Please design the moving saddle of a ball-screw slide. A machine has two slides, one level and one upright, and the same saddle should serve both: 40 a year.

Datum is the top of the guide blocks, midway between them; x is the travel. The two blocks are 47 mm wide, centred at x = ±31.5, each with M5 threads at ±15 and ±19 about its centre. The screw's axis is 22 mm up. Its nut has a 28 mm body 47 mm long, and a flange with four M5 holes on a 38 mm circle; it enters from one end.

A fixed cover strip, 60 mm wide, passes through from 46 to 47.5 mm up. The load bolts on at 50 mm with M6 at x, y = ±38, and needs exact repeat location. End buffers allow 130 mm of length.

Limit switches at y = -35, with faces 9.5 mm below datum, must sense x = 20. Loads: 11 kg carried, 2100 N peak from the nut.

The cover strip gives this part its shape. The load must sit above a strip that does not move, so the saddle has two ears with a channel 64 mm wide between them. The channel's floor is 2 mm below the strip, and the ears stand 2.5 mm above it.

It is milled from 6061, 130 x 90 mm, with the nut's seat bored to 28.4 mm. The nut's 2100 N is shared by four M5 screws, 525 N each.

Underneath, a groove 3 mm deep takes the guide blocks with 0.4 mm of play. The saddle can then settle sideways where the screw puts it before its screws are tightened. In height it cannot: the blocks fix it there, and their height can be off by 0.1 mm. A close seat of 28.02 mm would give the 28 mm nut only 0.01 mm each way and strain it, so the seat is 28.4 mm, which gives 0.2 mm each way. The 5.5 mm holes in the nut's flange leave 0.25 mm round its four screws, which are tightened last, once the saddle is screwed to its blocks. The screws into the guide blocks sit in counterbores, with 34 mm under the heads.

The ears have M6 threads 18 mm deep and two dowel holes of 4.98 mm, set diagonally. An M5 thread at x = 20, y = -35 takes a screw whose head trips the switches.

The part in build123d (millimetres):

```python
"""Carriage. Lies on its blocks at z = 0; the cover strip runs between its ears."""

import math
from build123d import *

X = Vector(1, 0, 0)
Z = Vector(0, 0, 1)
BOTH = (1, -1)
ON_FACE = (Align.CENTER, Align.CENTER, Align.MIN)
UNDER_FACE = (Align.CENTER, Align.CENTER, Align.MAX)
PITCH = {3: 0.5, 4: 0.7, 5: 0.8, 6: 1, 8: 1.25, 10: 1.5, 16: 2}
CLEAR = {3: 3.4, 4: 4.5, 5: 5.5, 6: 6.6, 8: 9, 10: 11}
SPOTFACE = {4: 8, 5: 10, 6: 11, 8: 14}
DOWEL_L = 12
TIGHT = 4.98
SLIP = 5.01
SLIDE_W = 90
SCREW_Z = 58
EAR_Z = 86
EAR = 38
SHOULDER = 3
RUNNER_PLAY = 0.4
CARRIAGE_L = 130
CARRIAGE_Z = 36
CARRIAGE_TOP = 80
COVER_W = 60
EAR_DOWEL_X = 22
RUNNER_X = 31.5
RUNNER_W = 47
RUNNER_SCREW = (15, 19)
NUT_D, NUT_L, NUT_FLANGE, NUT_BOLTS = 28, 57, 10, 19  # DIN 69051 nut for a 16 mm screw
NUT_PLAY = 0.4  # the blocks fix the carriage's height, so the nut settles in its seat; its screws are tightened last
LIMIT_Y = -35
FLAG_X = 20


def spot(origin, up=Z, along=None):
    """The place whose z axis points up and whose x axis points along."""
    return Plane(origin=origin, x_dir=along, z_dir=up).location


def grid(x, y, z=0, about=(0, 0)):
    """The four corners of a rectangular pattern."""
    return [(about[0] + i * x, about[1] + j * y, z) for i in BOTH for j in BOTH]


def circle(r, count=4, z=0, first=45):
    """Points on a bolt circle."""
    turns = [math.radians(first + k * 360 / count) for k in range(count)]
    return [(r * math.cos(a), r * math.sin(a), z) for a in turns]


EAR_DOWELS = [(s * EAR_DOWEL_X, s * EAR) for s in BOTH]


def drilled(points, way, d, depth):
    with Locations(*[spot(p, way) for p in points]):
        Cylinder(d / 2, depth, align=ON_FACE, mode=Mode.SUBTRACT)


def tapped(points, way, d, depth):
    """Blind threads: the core hole runs three pitches past the thread."""
    drilled(points, way, d, depth)
    drilled(points, way, round(d - PITCH[d] + 0.01, 1), depth + math.ceil(3 * PITCH[d]))


def dowelled(points, way, fit=SLIP):
    """Reamed holes for half a dowel."""
    drilled(points, way, fit, DOWEL_L / 2 + 0.5)


def counterbored(points, way, d, depth, grip):
    """Holes for cap screws, with grip left under the head."""
    drilled(points, way, CLEAR[d], depth)
    drilled(points, way, SPOTFACE[d], depth - grip)


def seat(point, way, d, depth, lead=0.5):
    """A bore with a lead-in."""
    drilled([point], way, d, depth)
    with Locations(spot(point, way)):
        Cone(d / 2 + lead, d / 2, lead, align=ON_FACE, mode=Mode.SUBTRACT)


def block(low, high, mode=Mode.ADD):
    """A box between two corners."""
    with Locations((Vector(low) + Vector(high)) / 2):
        Box(*(abs(b - a) for a, b in zip(low, high)), mode=mode)


RUNNER_GRIP = 34
RUNNER_BOLTS = [p for s in BOTH for p in grid(*RUNNER_SCREW, about=(s * RUNNER_X, 0))]

top, ear, axis = CARRIAGE_TOP - CARRIAGE_Z, EAR_Z - CARRIAGE_Z, SCREW_Z - CARRIAGE_Z
with BuildPart() as carriage:
    block((-CARRIAGE_L / 2, -SLIDE_W / 2, -SHOULDER), (CARRIAGE_L / 2, SLIDE_W / 2, ear))
    Box(CARRIAGE_L, RUNNER_W + RUNNER_PLAY, SHOULDER, align=UNDER_FACE, mode=Mode.SUBTRACT)
    block((-CARRIAGE_L / 2, -COVER_W / 2 - 2, top), (CARRIAGE_L / 2, COVER_W / 2 + 2, ear), Mode.SUBTRACT)
    seat((CARRIAGE_L / 2, 0, axis), -X, NUT_D + NUT_PLAY, NUT_L - NUT_FLANGE + 1)
    drilled([(CARRIAGE_L / 2, 0, axis)], -X, 20, CARRIAGE_L)
    tapped([(CARRIAGE_L / 2, y, axis + z) for y, z, _ in circle(NUT_BOLTS)], -X, 5, 11)
    counterbored([(x, y, top) for x, y, _ in RUNNER_BOLTS], -Z, 5, top, RUNNER_GRIP)
    tapped(grid(EAR, EAR, ear), -Z, 6, 18)
    dowelled([(x, y, ear) for x, y in EAR_DOWELS], -Z, TIGHT)
    tapped([(FLAG_X, LIMIT_Y, -SHOULDER)], Z, 5, 10)

result = carriage.part
```
